This piece joins a servo motor to a strain wave gear at a robot's elbow and closes the gear's grease room. Datum: the gear's face on the joint axis.

Gear: pilot 56, 3 high; flange 93, 10 thick; eight M5 screws on 82 from 22.5°, put in from the motor's side, which need 8 mm of thread in the tray beyond the flange. A 4 mm dowel at (43, 0) stands 3.5 proud.

Motor: face 18 mm from the gear's, 60 mm square, pilot 50 by 3, four M5 on 70 at 45°. A 26 mm hub turns between the two.

A post with an M6 stud, 10 long, stands on the motor's side at (36.5, 0) and shares a 100 N pull 195 mm up. The gear lies in a 96 mm well. Motor torque peaks at 1.9 N m. Make 400 a year.

Both pilots must run true to each other, so the piece is turned from a 6061 billet, with H7 seats of 56 and 50 mm, each 3.5 deep. A shallow groove round each seat takes a 1.5 mm O-ring and keeps the grease in. The 34 mm bore clears the turning hub by 4 mm all round.

The total is 18 mm, as the two faces ask. At the rim only a 7 mm ring is left under the screw heads: 7 + 10 + 8 makes a standard 25 mm screw. The 84 mm boss would cover those heads, so eight 10 mm pockets are milled into its edge. There a key passes beside the square motor.

The boss is thick enough for blind threads, 9.5 deep for the motor and 11.5 for the post, so neither opens into the grease. The dowel's hole is reamed 0.02 over, for a sliding fit. The aluminium stays bare.

The part in CadQuery (millimetres):

```python
"""Elbow adapter, drawn upside down: the gear's face is z = 0 and the motor's side looks down, at z = -18."""

import math
import cadquery as cq

LEAD_IN = 0.5                               # chamfer on the outer edges of ring and boss
PITCH = {3: 0.5, 4: 0.7, 5: 0.8, 6: 1, 8: 1.25}
CLEAR = {3: 3.4, 4: 4.5, 5: 5.5, 6: 6.6, 8: 9}
DOWEL_D = 4
SLIP_HOLE = DOWEL_D + 0.02
GEAR_20 = dict(flange=93, body=72, pilot=56, circle=82, height=38, body_end=29, spline=51, out_circle=32, out_m=6, dowel=43)
ELBOW_DOWEL_UP = 3.5
GEAR_SCREW_START = 22.5
GROOVE_DEPTH = 1.15
ADAPTER_T = 18
ADAPTER_BORE = 34
PILOT_SEAT = 3.5
ELBOW_RING, ELBOW_BOSS, HEAD_ROOM = 7, 84, 10
FRAME_60 = dict(side=60, corner=3, flange=8, pilot=50, pilot_h=3, circle=70, m=5, holes=4, shaft=14, journal=17, out=30, encoder=22)
REAR_POST = (36.5, 0)


def tan(angle):
    return math.tan(math.radians(angle))


def polar(r, angle):
    return r * math.cos(math.radians(angle)), r * math.sin(math.radians(angle))


def ring(d, count, start=0):
    return [polar(d / 2, start + 360 * k / count) for k in range(count)]


def core_depth(m, depth):
    """How deep the tap drill goes under a blind thread."""
    return depth + 2 * PITCH[m]


MOTOR_THREAD, REAR_POST_THREAD = (5, 9.5, ring(FRAME_60["circle"], 4, 45)), (6, 11.5, [REAR_POST])


def turned(points):
    """A turned solid, from half of its section as (radius, z)."""
    return cq.Workplane("XZ").polyline(points).close().revolve(360, (0, 0, 0), (0, 1, 0))


def blind_thread(m, depth):
    core, bottom = (m - PITCH[m]) / 2, core_depth(m, depth)
    return turned([(0, 0), (m / 2, 0), (m / 2, -depth), (core, -depth), (core, -bottom), (0, -bottom - core * tan(31))])


def tap(face, m, depth, places):
    """Blind threads, to be sunk into a face."""
    thread = blind_thread(m, depth).val()
    return cq.Workplane(face).pushPoints(places).eachpoint(lambda loc: thread.moved(loc), True)


def drill(face, d, depth, places):
    return cq.Workplane(face).pushPoints(places).circle(d / 2).extrude(-depth)


def above(z):
    return cq.Plane((0, 0, z), (1, 0, 0), (0, 0, 1))


def beneath(z):
    """A face that looks down; y on it runs the other way."""
    return cq.Plane((0, 0, z), (1, 0, 0), (0, 0, -1))


def adapter_profile(gear, ring_t, boss):
    """The gear's face is z = 0. H7 seats for the gear's pilot and the motor's, each with its O-ring's groove."""
    r, pilot, motor, bore, c = gear["flange"] / 2, gear["pilot"] / 2, FRAME_60["pilot"] / 2, ADAPTER_BORE / 2, LEAD_IN
    groove, low, s = pilot + 2, -ADAPTER_T, boss / 2
    outside = [(r, c - ring_t), (r - c, -ring_t), (s, -ring_t), (s, low + c), (s - c, low)]
    return [(groove, 0), (r - c, 0), (r, -c), *outside, (motor + 2, low), (motor + 2, low + GROOVE_DEPTH), (motor + 0.3, low + GROOVE_DEPTH),
            (motor, low + GROOVE_DEPTH + 0.3), (motor, low + PILOT_SEAT), (bore, low + PILOT_SEAT),
            (bore, -PILOT_SEAT), (pilot, -PILOT_SEAT), (pilot, -GROOVE_DEPTH - 0.3), (pilot + 0.3, -GROOVE_DEPTH), (groove, -GROOVE_DEPTH)]


ELBOW_ADAPTER = adapter_profile(GEAR_20, ELBOW_RING, ELBOW_BOSS)

result = (
    turned(ELBOW_ADAPTER)
    .cut(drill(above(0), CLEAR[5], ADAPTER_T, ring(GEAR_20["circle"], 8, GEAR_SCREW_START)))
    .cut(tap(beneath(-ADAPTER_T), *MOTOR_THREAD))
    .cut(drill(beneath(-ADAPTER_T), HEAD_ROOM, ADAPTER_T - ELBOW_RING, ring(GEAR_20["circle"], 8, GEAR_SCREW_START)))
    .cut(tap(beneath(-ADAPTER_T), *REAR_POST_THREAD))
    .cut(drill(above(0), SLIP_HOLE, ELBOW_DOWEL_UP + 1, [(GEAR_20["dowel"], 0)]))
)
```
